A robotic lawn mower has a coloured panel low on its right flank, beside the blades. It fills a notch in the body's skirt and takes knocks.

Datum: ground under the middle of the rear axle; x rearward, y right, z up.

- Notch: front edge x -312.1 at the foot, leaning to -312.5 at the roof; rear edge x -170 at the foot, sloping from (-171, z 73) to (-196, z 102); roof z 102.
- Body outline at z 47: (-318, 198), (-282, 207), (-235, 209), (-170, 209.5), drawn in 2 mm by z 102. Stay flush.
- Three bosses end at z 102, with pilots for 3.9 mm screws, at (-290, 191), (-248, 194), (-208, 194). A rib of the roof runs 12 mm inward from each.
- From x -280 rearward, moving parts fill the space below z 92 out to y 183 (187 near x -268), below z 83 out to y 190 and below z 69 out to y 198. From x -294 they fill it below z 52 out to y 196.
- Load: 200 N inward at the foot.
- Outdoors, sun and rain; 20,000 a year.

The foot is the bad place for a knock: 200 N there, 55 mm below the roof, makes 11 N m about the screws. Three plain tabs, 14 mm wide and 3 mm thick, would see about 175 MPa, far beyond any unfilled plastic. So each tab gets two gussets, 2.2 mm thick at the tab and thinning to 1.2 mm, that run down the back of the wall nearly to its foot. Their inner edges step outward as they descend, to pass the moving parts.

The tabs reach 12 mm inward past their screws and press on the roof's ribs. With that lever each screw pulls about 300 N.

The rear end runs 30 mm past the last gusset with nothing behind it. In a 3 mm wall, 200 N on its lower corner would cause about 73 MPa, and ASA yields at about 45. So from x -225 to the rear edge the wall is 5 mm thick, grown inward. That brings the stress down to about 26 MPa and still passes the moving parts by 5 mm. Both figures spread the load over the wall's whole height, and the wall near the corner sees more, so the first moulding should be pushed at that corner with 200 N. The thick end sets the cooling time, and a ramp of 1 in 3 leads up to it, so that no step shows through outside.

I mould it in ASA, which keeps its colour in sunlight. The wall is 3 mm, or 5 mm at the rear end, and leans 2 mm inward toward the top, which follows the body and gives the tool its draft. The gap in front opens from about 0.8 mm at the foot to 2 mm at the roof, and the one behind is 0.6 mm, or 0.45 mm square across its slope. The gussets stand at the tabs' edges, so a screw head fits between them.

The model, in FreeCAD:

```python
"""Side strip."""

import math
import FreeCAD as App
import Part
from FreeCAD import Vector

WALL = 3.0
DRAFT = 1.0
RIB_DRAFT = 0.6
GAP = 0.3  # between neighbouring mouldings
CLEAR = 4.3
SKIRT_Z = 47
SKIRT_LINE = [(-95, -184.5), (-135, -184.5), (-185, -184.5),
              (-236, -184), (-276, -180), (-308, -169), (-337, -154), (-368, -131), (-393, -108),
              (-412, -85), (-426, -59), (-434, -30), (-437, 0), (-435, 28),
              (-425, 57), (-408, 88), (-387, 121), (-364, 152), (-343, 178),
              (-318, 198), (-282, 207), (-235, 209), (-170, 209.5), (-100, 210), (-30, 210)]
RED_PANEL = [(-470, 20, 0), (-169, 20, 0), (-171, 73, 8), (-196, 102, 14), (-470, 102, 0)]
PANEL_TOP = 102
COMB_END_X = -312
STRIP_SCREWS = [(-290, 191), (-248, 194), (-208, 194)]
REAR_WALL, REAR_END = 5.0, [(-219, 200), (-160, 200), (-160, 215), (-264, 215)]  # the wall is thicker from x -225 rearward, after a ramp of 1 in 3
TAB_WIDTH, TAB_REACH, GUSSET_T = 14, 12, 2.2  # the strip's tabs reach inward past their screws
GUSSET = [(-TAB_REACH, PANEL_TOP - 1), (-TAB_REACH, 95), (-1, 84), (6, 68), (13, 49), (20, 49), (20, PANEL_TOP - 1)]  # from the screw outward, and height; clear of the moving parts


def rise(run, angle):
    return run * math.tan(math.radians(angle))


def rectangle(centre, size):
    return [(centre[0] + a * size[0] / 2, centre[1] + b * size[1] / 2) for a, b in ((-1, -1), (1, -1), (1, 1), (-1, 1))]


def outline(corners, z=0.0, inset=0.0):
    """The closed outline through anticlockwise corners (x, y) at height z, drawn in by inset."""
    points = [Vector(x, y, z) for x, y in corners]
    moved = []
    for k, point in enumerate(points):
        come = (point - points[k - 1]).normalize()
        go = (points[(k + 1) % len(points)] - point).normalize()
        left = Vector(-(come + go).y, (come + go).x, 0).normalize()
        moved.append(point + left * (inset / math.cos(come.getAngle(go) / 2)))
    return Part.makePolygon(moved + moved[:1])


def tapered(corners, z0, z1, draft=DRAFT):
    """A drafted prism: the plan lies at z0 and narrows toward z1."""
    return Part.makeLoft([outline(corners, z0), outline(corners, z1, rise(abs(z1 - z0), draft))], True, True)


def prism(points, direction):
    """A straight prism on the polygon through points."""
    return Part.Face(Part.makePolygon(points + points[:1])).extrude(direction)


def drawn_in(points, inset):
    """Points of an outline that runs from the left flank round the nose, each moved inward by inset."""
    moved = []
    for k, point in enumerate(points):
        along = (Vector(*points[min(k + 1, len(points) - 1)]) - Vector(*points[max(k - 1, 0)])).normalize()
        moved.append(Vector(*point) + Vector(along.y, -along.x, 0) * inset)
    return moved


def horseshoe(points, inset, z):
    """A closed wire: a spline through the points, drawn in and raised, and a straight line home."""
    knots = [0.0]
    for a, b in zip(points, points[1:]):
        knots.append(knots[-1] + math.dist(a, b))
    through = [p + Vector(0, 0, z) for p in drawn_in(points, inset)]
    curve = Part.BSplineCurve()
    curve.interpolate(Points=through, Parameters=knots)
    return Part.Wire([curve.toShape(), Part.makeLine(through[-1], through[0])])


def flank(points, levels):
    """A solid inside a spline outline, through levels (z, inset)."""
    return Part.makeLoft([horseshoe(points, inset, z) for z, inset in levels], True, True)


def strip_field():
    """The strip's outline, seen from the side."""
    rear = [(x - 2 * GAP, z, r) for x, z, r in RED_PANEL[1:4]]
    corners = [(COMB_END_X + GAP, 20, 0), *rear, (COMB_END_X + 1.5, PANEL_TOP, 0)]
    field = prism([Vector(x, 150, z) for x, z, _ in corners], Vector(0, 80, 0))
    for x, z, r in corners:
        if r:
            middle = Vector(x, 190, z)
            field = field.makeFillet(r, [e for e in field.Edges if e.CenterOfMass.distanceToPoint(middle) < 0.01])
    return field


room = flank(SKIRT_LINE, [(SKIRT_Z - 2, WALL), (PANEL_TOP + 2, WALL + 2)])
# The rear end has no gusset behind it, so its wall grows inward
rear_wall = tapered(REAR_END, PANEL_TOP + 1.5, SKIRT_Z - 1)
rear_wall = rear_wall.cut(flank(SKIRT_LINE, [(SKIRT_Z - 2, REAR_WALL), (PANEL_TOP + 2, REAR_WALL + 2)]))
room = room.cut(rear_wall)
for x, y in STRIP_SCREWS:
    room = room.cut(tapered(rectangle((x, y + 20 - TAB_REACH), (TAB_WIDTH, 40)), PANEL_TOP - WALL, PANEL_TOP + 3))
    for side in (-1, 1):
        middle = x + side * (TAB_WIDTH - GUSSET_T - 0.2) / 2
        profile = prism([Vector(middle - 2, y + dy, z) for dy, z in GUSSET], Vector(4, 0, 0))
        start, end = y - TAB_REACH + 0.1, y + 21
        rib = tapered(rectangle((middle, (start + end) / 2), (GUSSET_T, end - start)), PANEL_TOP - 1, SKIRT_Z, RIB_DRAFT)
        room = room.cut(profile.common(rib))

strip = flank(SKIRT_LINE, [(SKIRT_Z, 0), (PANEL_TOP + 1, 2)])
strip = strip.cut(room)
strip = strip.common(strip_field())
for x, y in STRIP_SCREWS:
    strip = strip.cut(Part.makeCylinder(CLEAR / 2, 5, Vector(x, y, PANEL_TOP - 4)))

result = strip
Part.show(result)
```
